- End plate of a servo motor's rotor, one at each end. Metal is drilled out of it to balance the rotor; 8,000 a year.
- Datum: shaft axis and the end face of the magnet core.
- Shaft seat: 22.04 h5. In front, 3 mm are free between the core and a 26 mm shaft collar; behind, the seat runs 4 mm past the core.
- Magnets on the core: 47.4 mm outside diameter, ending 0.1 mm short of the core's face.
- A glass band wound over the magnets laps 2 mm onto the plate and is bonded to it.
- The rotor weighs about 1.2 kg and turns at up to 6,000 rpm.
- The plate must not draw the magnets' field across their ends.

Steel would short the magnets' field at the rotor's ends, so the plate is brass: non-magnetic, heavy and quick to drill. It is turned and parted from hollow bar.

The front gap fixes the thickness at 3 mm. That is enough for balancing: a flat-bottomed 5 mm hole, 2 mm deep, removes 0.33 g, and at 18 mm radius this corrects 6 g mm. For a 1.2 kg rotor, that shifts the centre of mass by 5 µm. The hole is sunk with a centre-cutting end mill: at this depth the 1.5 mm point of a common drill would run 0.5 mm into the core.

The bore is 21.99 H6, which gives 0.03 to 0.05 mm of press fit, and the plate needs no key. The outside is 47.32 mm, leaving a 0.04 mm film of resin under the band, level with the magnets. The plate stops on the core and never touches the brittle magnets. Chamfers of 0.3 mm lead it onto the shaft and spare the band's fibres.

CAD program (build123d, mm):

```python
"""Balancing plate."""

from build123d import *

CORE_SEAT_D = 22
CORE_GRIP = 0.04
CORE_D = 41.4
MAGNET_T = 3
BOND = 0.04
MAGNET_D = CORE_D + 2 * MAGNET_T
PLATE_D, PLATE_T, PLATE_EDGE, PLATE_GRIP = MAGNET_D - 2 * BOND, 3, 0.3, 0.05  # balancing plates
PLATE_BORE_D = CORE_SEAT_D + CORE_GRIP - PLATE_GRIP


def ring(bore_d, d, length):
    """A plain ring standing on z = 0."""
    with BuildPart() as part:
        with BuildSketch():
            Circle(d / 2)
            Circle(bore_d / 2, mode=Mode.SUBTRACT)
        extrude(amount=length)
    return part.part


with BuildPart() as part:
    add(ring(PLATE_BORE_D, PLATE_D, PLATE_T))
    chamfer(part.edges().filter_by(GeomType.CIRCLE), PLATE_EDGE)

result = part.part
```
